- In a robot joint, eight M5 screws hold the thin steel cup of a strain wave gear to its output bearing. This part lies under their heads and spreads their force over the cup's boss.
- Datum: the joint's axis and the boss's face.
- Boss: Ø34 outside, Ø17.5 bore, 3 thick. Screws: M5 x 12 on Ø25, evenly spaced, heads Ø8.5 and 5 high.
- A Ø13 tube passes through the middle and turns with the cup.
- Other parts turn at motor speed from 12 mm above the boss's face.
- The joint passes 107 N m at peak, all by friction under these screws.
- It runs in grease.
- Two per arm, 800 a year.

Friction has to carry 107 N m at a radius of 12.5 mm: 1,070 N a screw, or 7.1 kN of preload at a friction of 0.15. Under a head of Ø8.5 round a Ø5.5 hole that presses with 215 MPa, so I want steel between the heads and the cup's boss.

A flat ring does the job, and a laser cuts it whole from 2 mm stainless 304 sheet, holes included. It needs no plating in the grease, only tumbling to take off the burrs.

The outside is the boss's own Ø34, which just holds the heads: they reach to Ø33.5. The bore is Ø14 and clears the tube by 0.5 mm all round. At 2 mm thick, the ring leaves the M5 x 12 screws 7 mm of thread in the bearing.

CAD program (build123d, mm):

```python
"""Large clamp ring."""

import math
from dataclasses import dataclass
from functools import cache
from build123d import *

UP = (Align.CENTER, Align.CENTER, Align.MIN)


def sin(degrees):
    return math.sin(math.radians(degrees))


def cos(degrees):
    return math.cos(math.radians(degrees))


JOINT_GAP = 0.7
CLEARANCE = {2: 2.4, 2.5: 2.9, 3: 3.4, 4: 4.5, 5: 5.5, 6: 6.6}  # ISO 273
POST = 7
BRAKE_POST = 10


@dataclass(frozen=True)
class Module:
    """One size of joint. z runs from the output face back toward the drive board."""
    size: str
    d: float
    cable_bore: float
    ratio: int
    rated: float  # N m
    peak: float
    flange_d: float  # output flange, and the journal that the lip seal runs on
    nose: float  # its thickness
    recess: float  # how deep it stands in the next link
    deck: float  # that link's wall behind it
    output: tuple  # screws: thread, length, circle, count
    dowel: float
    roller_w: float  # crossed roller bearing
    roller_bore: float
    rollers: tuple  # their circle, and half a roller's diagonal
    seal: tuple  # outside, width
    ring: tuple  # screws through the reducer: thread, length, circle, count
    ring_seat: float  # where their heads bear
    mount: float  # length of the screws from a link's flange
    seat_end: float  # how far that link guides the module
    pilot: float
    teeth_d: float  # strain wave set
    cup: float  # length of the flexspline
    spline_w: float
    boss: tuple  # flexspline's boss: diameter, thickness
    flex: tuple  # its screws: thread, length, circle, count
    clamp: float
    cam: tuple  # wave generator's screws: thread, length, circle, count
    cord: float  # O-rings
    gap_ring: float  # bore
    flange_l: float  # motor case
    body_d: float
    stator: tuple  # outside, bore, stack, end winding
    shaft_d: float
    shaft_bore: float
    motor_l: float  # to the rear face of the rear plate
    brake_room: float
    drive_l: float  # from that face to the top of the drive board
    post_circle: float
    lead_circle: float
    board: tuple  # diameter, thickness
    outer_tie: float  # where the harness is tied down near the rim
    mouths: tuple  # of its outer and its inner signal plug
    pin_brake: bool
    gear_size: int  # of the strain wave set
    motor: float  # N m
    amps: tuple  # rms in a phase: rated, peak
    brake: float  # N m at the motor shaft: above rated / ratio, and under peak / ratio
    bearings: tuple  # of the motor shaft, of the cable tube
    grams: tuple  # roller rings, flexspline, circular spline, wave generator with its hub and Oldham ring, stator, windings, rotor
    radial: tuple = ()  # screws from a link's wall: thread, length
    radial_at: float = 0
    radial_depth: float = 0  # of their threads, which are blind so that the grease stays in

    face = property(lambda m: m.recess + JOINT_GAP)  # face of the link that holds the module
    roller_end = property(lambda m: m.nose + m.roller_w)
    housing_l = property(lambda m: m.cup - m.spline_w)
    spline_at = property(lambda m: m.roller_end + m.housing_l)
    case_at = property(lambda m: m.roller_end + m.cup)
    back = property(lambda m: m.case_at + m.motor_l)
    length = property(lambda m: m.back + m.drive_l)
    flange_end = property(lambda m: m.case_at + m.flange_l)
    front_bearing = property(lambda m: m.case_at + SPIGOT + LIP)
    rear_bearing = property(lambda m: m.back - LIP - WAVE_HIGH - BEARING_W)
    stack_end = property(lambda m: m.rear_bearing - (2.5 if m.pin_brake else 1.5))
    stack_at = property(lambda m: m.stack_end - m.stator[2])
    case_end = property(lambda m: m.back - PLATE)
    encoder_at = property(lambda m: m.back + m.brake_room)
    shaft_end = property(lambda m: m.encoder_at + ENCODER_W)
    tube_bearing = property(lambda m: m.encoder_at - BEARING_W - 1)
    tube_seat = property(lambda m: m.cable_bore + (3 if m.pin_brake else 2))
    tube_race = property(lambda m: m.tube_seat + (6 if m.pin_brake else 5))
    race = property(lambda m: m.shaft_d + 7)
    rotor_seat = property(lambda m: m.shaft_d + 1.5)
    brake_seat = property(lambda m: m.shaft_d - (3 if m.pin_brake else 1))
    encoder_seat = property(lambda m: m.brake_seat - 1)
    plate_circle = property(lambda m: (m.body_d + m.stator[0]) / 2)
    reader_at = property(lambda m: m.back + (POST if m.pin_brake else BRAKE_EAR + BRAKE_POST))
    board_at = property(lambda m: m.length - m.board[1])


SPIGOT = 1
LIP = 1
PLATE = 3
BEARING_W = 4
WAVE_HIGH = 1
BRAKE_ROOM = 4
ENCODER_W = 2
BRAKE_EAR = 2.5
LARGE = Module("large", d=70, cable_bore=9, ratio=100, rated=60, peak=107,
               flange_d=48, nose=8, recess=1.5, deck=6, output=(4, 20, 38, 10), dowel=12,
               roller_w=12, roller_bore=16, rollers=(50, 2.5), seal=(54, 3), ring=(3, 45, 62, 12), ring_seat=11.5,
               mount=10, seat_end=30, pilot=54,
               teeth_d=50.8, cup=28.8, spline_w=7.5, boss=(34, 3), flex=(5, 12, 25, 8), clamp=2, cam=(2.5, 16, 19.5, 4), cord=1, gap_ring=75.4,
               flange_l=11, body_d=66, stator=(56, 39, 18, 3.5), shaft_d=25, shaft_bore=14, motor_l=37, brake_room=BRAKE_ROOM, drive_l=12.5,
               post_circle=44.6, lead_circle=43.4, board=(52, 1.6), outer_tie=21.8, mouths=(14.6, -13.7), pin_brake=True,
               gear_size=20, motor=0.88, amps=(11, 19), brake=0.85, bearings=(6705, 6701), grams=(125, 160, 38, 108, 66, 30, 4, 150, 45, 85))


def on_circle(d, angles):
    return [(d / 2 * cos(a), d / 2 * sin(a)) for a in angles]


def spaced(count, first=0):
    return [first + 360 * k / count for k in range(count)]


def pattern(screws, between=False):
    """The places of a ring of screws, or those half way between them."""
    _, _, circle, count = screws
    return on_circle(circle, spaced(count, 180 / count * between))


def chamfered(outline):
    """(diameter, z) corners; a third size chamfers that corner."""
    points = []
    for before, (d, z, *edge), after in zip(outline[-1:] + outline[:-1], outline, outline[1:] + outline[:1]):
        for toward in (before, after) if edge else (None,):
            step = Vector((toward[0] - d) / 2, toward[1] - z).normalized() * edge[0] if edge else Vector()
            points.append((d + 2 * step.X, z + step.Y))
    return points


def turned(outline, frame=Plane.XY):
    """The half section of a round body about the frame's z."""
    return Face(Wire.make_polygon([frame.from_local_coords((d / 2, 0, z)) for d, z in chamfered(outline)]))


def turn(outline, frame=Plane.XY, mode=Mode.ADD):
    revolve(turned(outline, frame), Axis(frame.origin, frame.z_dir), mode=mode)


def sleeve(bore, outside, z0, z1):
    return [(bore, z0), (outside, z0), (outside, z1), (bore, z1)]


def rod(places, d, z0, z1, frame=Plane.XY, mode=Mode.ADD):
    with Locations(*[frame.location * Pos(x, y, min(z0, z1)) for x, y in places]):
        Cylinder(d / 2, abs(z1 - z0), align=UP, mode=mode)


def drill(places, d, z0, z1, frame=Plane.XY):
    rod(places, d, z0, z1, frame, Mode.SUBTRACT)


@cache
def make_clamp_ring(m):
    with BuildPart() as ring:
        turn(sleeve(m.tube_seat + 2, m.boss[0], 0, m.clamp))
        drill(pattern(m.flex), CLEARANCE[m.flex[0]], 0, m.clamp)
    return ring.part


result = make_clamp_ring(LARGE)
```
